When the cutter or a drill pushes on the nose of a small indexing head, something must stop the spindle sliding back through its rear bearing. That is this part's job.

- Spindle: 11.98 mm diameter. It has one conical dimple, 90°, 3 mm wide and 1.5 mm deep.
- Bearing: a bronze flange, 19 mm across. Its front face is the datum, and the dimple's centre is 4 mm in front of it.
- A fixed collar begins 9.5 mm in front of the datum.
- Base and top plate are each 18 mm from the axis.
- End load: 150 N, with slow turning by hand under oil.
- It must be released from the side, so that the spindle can be drawn out forwards with the frame still assembled.
- Make 100 a year.

A plain ring held by one cone-point set screw does this, because the screw both locates in the dimple and releases from the side. It is turned from C45 bar and cross-tapped M4.

It is 8 mm long with the screw at mid-length. That puts the hole 4 mm from the thrust face, over the dimple, and leaves 1.5 mm to the collar. The bore is 12 mm, a sliding fit on the spindle.

The 22 mm diameter covers the whole bearing flange, so 150 N is spread over about 150 mm², or 1 MPa. It also gives 5 mm of wall for the thread. An M4 x 6 screw then finishes level with the rim while its point stands 1 mm into the dimple. End load shears the cone where it is 3 mm wide, at 150 / 7 = 21 MPa.

CAD program (build123d, mm):

```python
"""Thrust ring."""

from build123d import *

EDGE = 0.3  # edge break
RING_D = 22
RING_T = 8
RING_SCREW = 4
SHANK_D = 12
UP = (Align.CENTER, Align.CENTER, Align.MIN)


def turned(outline):
    """An outline of (radius, z), closed to the axis and revolved."""
    with BuildPart() as body:
        with BuildSketch(Plane.XZ):
            Polygon((0, outline[0][1]), *outline, (0, outline[-1][1]), align=None)
        revolve(axis=Axis.Z)
    return body.part


def land(d, start, end, first=EDGE, last=EDGE):
    """Outline of one diameter, with a chamfer at its first and last edge."""
    r = d / 2
    return list(dict.fromkeys([(r - first, start), (r, start + first), (r, end - last), (r - last, end)]))


def bore(d, start, end, mouth=0.2):
    """A through hole with chamfered mouths."""
    r = d / 2
    return turned([(r + mouth, start), (r, start + mouth), (r, end - mouth), (r + mouth, end)])


with BuildPart() as ring:
    add(turned(land(RING_D, 0, RING_T)))
    add(bore(SHANK_D, 0, RING_T), mode=Mode.SUBTRACT)
    with Locations(Pos(Z=RING_T / 2) * Rot(X=-90)):
        Cylinder(RING_SCREW / 2, RING_D, align=UP, mode=Mode.SUBTRACT)

result = ring.part
```
